Between the two jaws of a gripper lies an opening through which dust and chips would fall onto the driving wedge. Close it.

Take the top of the two aluminium rails as zero height, and the middle between the jaws as centre.

- The channel between the rails is 36 wide; solid rail lies on both sides, and may be recessed and tapped from above.
- The jaws' inner ends slide beneath, with their tops 3 below zero. They stand 0.5 from the centre when shut and 25.5 when open.
- The wedge rises to 3.5 below zero when the jaws are open.
- The jaws' raised pads, 2 above zero, begin 27 from the centre when shut.
- Nothing may stand above the rails, where fingers pass. The gripper's fingers are 79 wide and run 2 above zero, with their inner faces 10.5 from the centre when shut and 35.5 when open. Springs shut them when the air is off.
- It must come off with a hand tool for greasing, and bear oily hands and damp.
- 600 a year.

Only 3 mm of height is free between the rails' top and the moving jaws. A flat sheet fits there, and 2.5 mm leaves 0.5 over the jaws and 1 over the wedge. Stainless 304 needs no coating, and the laser cuts the outline without a tool.

At 52 mm long the plate ends 1 mm short of the raised pads on each side when the jaws are shut, and reaches 0.5 mm past the jaws' inner ends when they are open. At 54 wide it laps 9 mm onto each rail, enough for a screw. It lies in a recess, flush with the rails.

Four M3 screws at ±19 and ±22 hold it. Their heads are countersunk, so nothing stands proud. The countersink is 1.66 deep and leaves 0.84 mm of straight hole beneath. The corners are rounded to R3.5, so that an end mill can cut the matching recess.

When the jaws are shut, the fingers hide the screws. To take the plate off, open the jaws with air and push a block 70 mm long between the fingers from the side, next to the plate. Then vent the cylinder, so that the springs clamp the block, before a hand goes between the fingers.

CAD program (CadQuery, mm):

```python
"""Cover. z = 0 is its underside, 2.5 below the rails' top; x runs along the channel."""

import cadquery as cq

COVER_LENGTH = 52
COVER_WIDTH = 54
COVER_THICK = 2.5
COVER_R = 3.5
COVER_XY = [(x * 19, y * 22) for x in (1, -1) for y in (1, -1)]
COVER_CLEAR = 3.4
COVER_COUNTERSINK = 6.72

cover = (
    cq.Workplane("XY")
    .box(COVER_LENGTH, COVER_WIDTH, COVER_THICK, centered=(True, True, False))
    .edges("|Z")
    .fillet(COVER_R)
    .faces(">Z")
    .workplane(origin=(0, 0, COVER_THICK))
    .pushPoints(COVER_XY)
    .cskHole(COVER_CLEAR, COVER_COUNTERSINK, 90)
)

result = cover
```
